A solar panel cleaning robot has a hollow beam across its rear. A plastic sensor box is screwed behind each end of the beam and needs a guard on its outer side.

Datum: centre of the beam's end face.
- The end face is 20 mm fore and aft and 40 mm high, with two M5 threads 10 mm above and below the centre.
- The box runs from 10 to 50 mm behind the datum and from 18 mm below to 20 mm above it. Its side lies 2 mm inboard of the end face.
- The guard covers the box's side and reaches at least 10 mm past its back.
- It takes 200 N pushed inward at its rear edge, about 60% of the robot's weight, without touching the box.
- No pointed corners, and nothing raised on the outside.
- Outdoor use; 600 a year.

A flat plate does both jobs, closing the beam and shielding the box. I cut it by laser from 5 mm 6061-T6, 75 × 40 mm, with 3 mm corner radii. It reaches 65 mm behind the datum, 15 mm past the box.

Under 200 N it bends over the beam's rear edge with a 55 mm lever. That is 11 N m on a 40 × 5 mm section, or 66 MPa. The rear edge moves about 0.4 mm, well inside the 2 mm gap.

The two M5 screws are countersunk so that nothing stands proud. Their heads need 3.1 mm of depth, which a 3 mm plate doesn't have; here 1.9 mm remains beneath. The plate needs no bend and no second fixing, because the beam's end face supports it over its full height.

CAD program (CadQuery, mm):

```python
"""Corner plate.

x points forward from the robot's middle, so the datum lies at x = -273, y = 0; z = 0 lies on the beam's end face, and z points outward.
"""

import cadquery as cq

SIDES = (-1, 1)
CLEAR = {3: 3.4, 4: 4.5, 5: 5.5, 6: 6.6}  # clearance holes
SINK = {4: 8.96, 5: 11.2, 6: 13.44}  # heads of ISO 10642
BEAM_W = 20
BEAM_H = 40
BEAM_PORT = 10
REAR_X = -273
PLATE_X0 = REAR_X + BEAM_W / 2
CORNER_X0, CORNER_T = -338, 5

plate = (
    cq.Workplane("XY", origin=(CORNER_X0, 0, 0))
    .box(PLATE_X0 - CORNER_X0, BEAM_H, CORNER_T, centered=(False, True, False))
    .edges("|Z")
    .fillet(3)
    .faces(">Z")
    .workplane(origin=(0, 0, CORNER_T))
    .pushPoints([(REAR_X, s * BEAM_PORT) for s in SIDES])
    .cskHole(CLEAR[5], SINK[5], 90)
)

result = plate
```
